One nut holds the compressor wheel and two steel sleeves on a turbocharger's shaft, and the friction it creates drives the wheel. Tightened to 2.8 N m, it must keep about 3 kN on the stack at 200,000 rpm.

It runs on an M4 right-hand thread that extends 5.2 mm beyond the wheel's front face; the plain tip ends at 7.8 mm. That face is aluminium, flat to 9.6 mm across, with a 4.2 mm bore. Intake air flows past, so nothing should stand out beyond the wheel's 10.6 mm hub. Production is 20,000 a year.

Aluminium under the nut decides its shape. A plain 7 mm hexagon would press on a small face, so I add a round collar 9.2 mm across and 1.9 mm high. Its contact with the wheel is 53 mm², and 3 kN makes 57 MPa, which the casting bears. The collar also stays inside the hub's outline.

The nut is 4.8 mm high, so the shaft's full thread passes right through it. Even if only half of the thread's cylinder carries, that is π × 4 × 4.8 / 2 = 30 mm² and 100 MPa in shear, which is modest for cold-worked steel.

C10C suits cold forming in two blows, and collar and hexagon have no undercut to hinder that. After tapping, the seating face is ground square to the thread, because a tilted nut would bend the shaft and upset the balance. Zinc plating protects it.

CAD program (FreeCAD, mm):

```python
"""Shaft nut."""

import math

import FreeCAD as App
import Part
from FreeCAD import Vector

THREAD_D = 4
NUT_AF, NUT_H, NUT_COLLAR_D, NUT_COLLAR_H = 7, 4.8, 9.2, 1.9
NUT_CROWN = [(NUT_AF / math.sqrt(3), NUT_H - 0.45), (NUT_AF / 2 - 0.2, NUT_H)]

profile = [(0, 0), (NUT_COLLAR_D / 2, 0), *NUT_CROWN, (0, NUT_H), (0, 0)]
crown = Part.Face(Part.makePolygon([Vector(x, 0, z) for x, z in profile])).revolve(
    Vector(0, 0, 0), Vector(0, 0, 1), 360
)

collar = Part.makeCylinder(NUT_COLLAR_D / 2, NUT_COLLAR_H)
collar = collar.makeChamfer(
    0.4, [e for e in collar.Edges if e.BoundBox.ZMin > NUT_COLLAR_H - 0.01]
)

corner_r = NUT_AF / math.sqrt(3)
corners = [
    Vector(
        corner_r * math.cos(math.radians(60 * i)),
        corner_r * math.sin(math.radians(60 * i)),
        0,
    )
    for i in range(6)
]
hexagon = Part.Face(Part.makePolygon(corners + corners[:1]))

nut = (
    hexagon.extrude(Vector(0, 0, NUT_H))
    .common(crown)
    .fuse(collar)
    .cut(Part.makeCylinder(THREAD_D / 2, NUT_H))
    .removeSplitter()
)

result = nut
Part.show(result)
```
